Field crews fold the arms of a quadcopter by hand, and this piece frees and locks one arm. It works on an M4 stud that ends 7 mm above a 2 mm thick deck and slides in a 4.2 mm slot, which has a round 8.1 mm seat at either end; in a seat the arm must be held by shape, and a nylon washer lies directly under the deck. In flight the stud pulls with up to 183 N, gloves and dust are normal, and 240 are needed a year.

The piece must clamp, locate and be turned with fingers, and all of that is round, so I turn it from 6061-T6 bar. Spigot and clamping face come first in the same chucking, which keeps them square to each other; then it is knurled, tapped and parted off.

The spigot is 8 mm across for the 8.1 mm seat, with a 0.3 mm lead-in to find it. It is 1.8 mm long. In a 2 mm deck that leaves 0.2 mm, so the face clamps the deck before the spigot can touch the washer below. Three turns of M4 lift it 2.1 mm, and the arm is free.

The head is 12 mm across and 8 mm high, room for two fingers, with 0.5 mm chamfers. On a smooth rim a dusty glove slips: to clamp with 183 N takes about 0.27 N m at a friction of 0.2, which is 22 N along the rim at each of two fingers and so a pinch of some 110 N, more than most fingertips can give. So the rim has a straight knurl of 0.8 mm pitch, 0.3 mm deep, over the 7 mm between the chamfers. The glove sinks into its grooves, and at a friction of about 0.5 there a pinch of some 45 N is enough. Rolling raises the ridges, so the rim is turned to 11.8 mm first and comes out at 12 mm. The grooves end at 11.4 mm across, clear of the clamping face. Outside the seat its face keeps a ring from 8.1 to 11 mm, which is 37 mm² without the slot, so 183 N presses on the deck with only about 5 MPa. The M4 thread runs right through.

The model, in CadQuery:

```python
"""Thumb nut. Origin in the clamping face; the spigot points down."""

import cadquery as cq

M4 = 4
THUMB_D, THUMB_H, THUMB_EDGE = 12, 8, 0.5
KNURL_GROOVES, KNURL_DEPTH = 47, 0.3  # straight knurl, 0.8 mm pitch round the rim
SPIGOT_D = 8
SPIGOT_H = 1.8
LEAD_IN = 0.3

nut = (
    cq.Workplane("XY")
    .circle(THUMB_D / 2)
    .extrude(THUMB_H)
    .edges("%CIRCLE")
    .chamfer(THUMB_EDGE)
    .faces("<Z")
    .workplane()
    .circle(SPIGOT_D / 2)
    .extrude(SPIGOT_H)
    .faces("<Z")
    .edges()
    .chamfer(LEAD_IN)
    .faces("<Z")
    .workplane()
    .hole(M4)
)

knurl = (
    cq.Workplane("XY")
    .polarArray(THUMB_D / 2, 0, 360, KNURL_GROOVES)
    .polygon(4, 2 * KNURL_DEPTH)  # its inner corner cuts a 90 degree groove
    .extrude(THUMB_H)
)

result = nut.cut(knurl)
```
